A cable chain lies and rolls along the back of a gantry beam, and needs a floor. The run is 2,780 mm long, in two equal sections that must be interchangeable. Each section rests on two brackets, 180 and 1,210 mm from its start, with M6 threads 124 mm apart, centred 150 mm behind the beam. A post 245 mm behind the beam limits the depth. The chain is 100 mm wide and runs on the brackets' centre line. Its fixed end takes two M6 screws from below, 50 mm apart, 1,161 mm from the start of the first section. Chain and cables weigh about 10 kg/m, and the beam starts and stops hard. Two per machine, 60 a year.

The span between brackets is 1,030 mm under about 100 N. A flat 2 mm strip would sag some 65 mm. Turned up at both sides to 45 mm, the same DC01 sheet sags about 0.1 mm, and the lips keep the chain in when the beam jerks. So it is a laser-cut channel with two bends.

I make it 160 mm wide. The bracket screws then lie beside the chain, their heads about 7 mm clear of it, and the rear lip stays 15 mm short of the post. Each section is 1,388 mm long, which leaves a 2 mm gap at the joint.

Both sections get the two holes for the chain's end, though only the first uses them, so one part serves for both. All holes are 6.6 mm.

The model, in CadQuery:

```python
"""X tray."""

import cadquery as cq

SHEET = 2
CLEAR = {3: 3.4, 4: 4.5, 5: 5.5, 6: 6.6, 8: 9, 10: 11, 12: 13.5, 16: 17.5}  # ISO 273
CHAIN_PITCH = 62.5
CHAIN_SCREWS = 50
TRAY_W = 160
TRAY_H = 45
TRAY_SCREWS = 124
TRAY_JOINT = 2
X_TRAY, X_CHAIN_START = (-1130, 1390, 180), 0
BOTH = (-1, 1)


def corners(wide, long, x=0, y=0):
    return [(x + i * wide / 2, y + j * long / 2) for i in BOTH for j in BOTH]


CHAIN_HOLES = [(CHAIN_PITCH / 2, j * CHAIN_SCREWS / 2) for j in BOTH]


def tray(start, long, inset, chain_start):
    """One section of a channel along x, with the origin under the start of its chain."""
    length, middle = long - TRAY_JOINT, start + long / 2 - chain_start
    inside = (
        cq.Workplane("XY", origin=(middle, 0, SHEET))
        .box(length, TRAY_W - 2 * SHEET, TRAY_H - SHEET, centered=(True, True, False))
        .edges("|X and <Z")
        .fillet(SHEET)
    )
    holes = (
        cq.Workplane("XY")
        .pushPoints(corners(long - 2 * inset, TRAY_SCREWS, middle) + CHAIN_HOLES)
        .circle(CLEAR[6] / 2)
        .extrude(SHEET)
    )
    return (
        cq.Workplane("XY", origin=(middle, 0, 0))
        .box(length, TRAY_W, TRAY_H, centered=(True, True, False))
        .edges("|X and <Z")
        .fillet(2 * SHEET)
        .cut(inside)
        .cut(holes)
    )


result = tray(*X_TRAY, X_CHAIN_START)
```
